An upright shaft in a toy's wheel case must drive a level axle at equal speed, and this gear sits on the shaft's lower end. Measured upward from the point where the two axes cross at 90 degrees, the knurled 2 mm shaft ends at 3.4 mm and has a 2.8 mm shoulder at 7.5, while the case offers a thrust ring at 7.65, 2.6 mm in radius. Its mate on the axle is an acetal gear of module 0.8 with 12 teeth; a slipping clutch limits the torque to 49 mN·m at worst, the mesh runs in grease, and 100,000 are wanted each year.

Equal speed at a right angle gives a mitre pair, so this gear also has 12 teeth of module 0.8 on a 45-degree pitch cone, 9.6 mm across at the back. The mate is acetal; I choose nylon, PA6, since unlike plastics wear less on each other, and mould it because the teeth then come free of cutting.

The teeth are about 2.4 mm wide along the cone. At their middle, 4.1 mm from the axis, 49 mN·m is 12 N. With a form factor of 0.25 the root sees 12/(2.4 x 0.68 x 0.25), about 29 MPa, at the moment the clutch slips. PA6 that has taken up moisture from the air yields at about 40 MPa, a third more, so the teeth hold.

The bore is 0.05 mm under the shaft and grips its knurl. A small chamfer at the back leads it on, up to the shaft's shoulder. The mesh pushes the gear away from the axle, so its 5 mm hub ends flat at 7.5 and runs against the case's thrust ring.

CAD program (CadQuery, mm):

```python
"""Shaft mitre gear."""

from math import acos, asin, atan2, cos, pi, radians, sin, tan
import cadquery as cq

RIB_DRAFT = 0.6
SHAFT_D = 2
SEAT_LEAD = 0.15
PRESS_FIT = 0.05
PRESSURE = 20
BACKLASH = 0.05
MITRE_MODULE = 0.8
MITRE_TEETH = 12
MITRE_FACE = 3.2
MITRE_BACK = 7.5


def post(x, y, tip, root, d, lean=RIB_DRAFT):
    """A round post or hole, d across at its tip and wider toward its root."""
    high = abs(root - tip)
    return cq.Workplane(obj=cq.Solid.makeCone(
        d / 2, d / 2 + high * tan(radians(lean)), high,
        cq.Vector(x, y, tip), cq.Vector(0, 0, root - tip),
    ))


def lead_in(z, way, d, size=0.3):
    """The chamfer at the mouth of a bore; way points into it."""
    return cq.Workplane(obj=cq.Solid.makeCone(
        d / 2 + size, d / 2 - 0.1, size + 0.1,
        cq.Vector(0, 0, z), cq.Vector(0, 0, way),
    ))


MITRE_PITCH = MITRE_MODULE * MITRE_TEETH / 2
MITRE_HEEL = MITRE_PITCH + 0.6


def mitre_blank():
    """The rim and the back cone to which the teeth are cut off."""
    return (
        cq.Workplane("XZ")
        .polyline([
            (0, 0),
            (MITRE_PITCH + 0.5, 0),
            (MITRE_PITCH + 0.5, MITRE_PITCH - 0.2),
            (MITRE_PITCH - 0.4, MITRE_HEEL),
            (0, MITRE_HEEL),
        ])
        .close()
        .revolve(360, (0, 0, 0), (0, 1, 0))
    )


seat = SHAFT_D
back = MITRE_BACK
mouth = MITRE_BACK
way = -1

cone, slant = pi / 4, MITRE_PITCH / sin(pi / 4)
base = asin(sin(cone) * cos(radians(PRESSURE)))
root, tip = cone - atan2(1.2 * MITRE_MODULE, slant), cone + atan2(0.9 * MITRE_MODULE, slant)
unwound = lambda g: acos(min(cos(g) / cos(base), 1)) / sin(base) - acos(min(tan(base) / tan(g), 1))
half = lambda g: pi / (2 * MITRE_TEETH) - 1.6 * BACKLASH / MITRE_PITCH + unwound(cone) - unwound(g)


def section(z):
    flank = [(z * tan(g) * cos(half(g)), z * tan(g) * sin(half(g))) for g in (root - 0.03, base, (2 * base + tip) / 3, tip)]
    other = [(x, -y) for x, y in flank]
    return (
        cq.Workplane("XY", origin=(0, 0, z))
        .moveTo(*flank[0])
        .lineTo(*flank[1])
        .threePointArc(flank[2], flank[3])
        .lineTo(*other[3])
        .threePointArc(other[2], other[1])
        .lineTo(*other[0])
        .close()
        .val()
    )


tooth = cq.Solid.makeLoft([section(MITRE_FACE), section(MITRE_HEEL)], True)
teeth = (
    cq.Workplane("XY")
    .polarArray(0, 0, 360, MITRE_TEETH)
    .eachpoint(lambda loc: tooth.moved(loc))
)

gear = (
    cq.Workplane(obj=cq.Solid.makeCone(
        MITRE_FACE * tan(root), MITRE_HEEL * tan(root), MITRE_HEEL - MITRE_FACE,
        cq.Vector(0, 0, MITRE_FACE), cq.Vector(0, 0, 1),
    ))
    .union(teeth)
    .intersect(mitre_blank())
    .union(post(0, 0, back, MITRE_HEEL, 5))
    .cut(cq.Workplane("XY").circle((seat - PRESS_FIT) / 2).extrude(MITRE_BACK + 1))
    .cut(lead_in(mouth, way, seat - PRESS_FIT, SEAT_LEAD))
)

result = gear
```
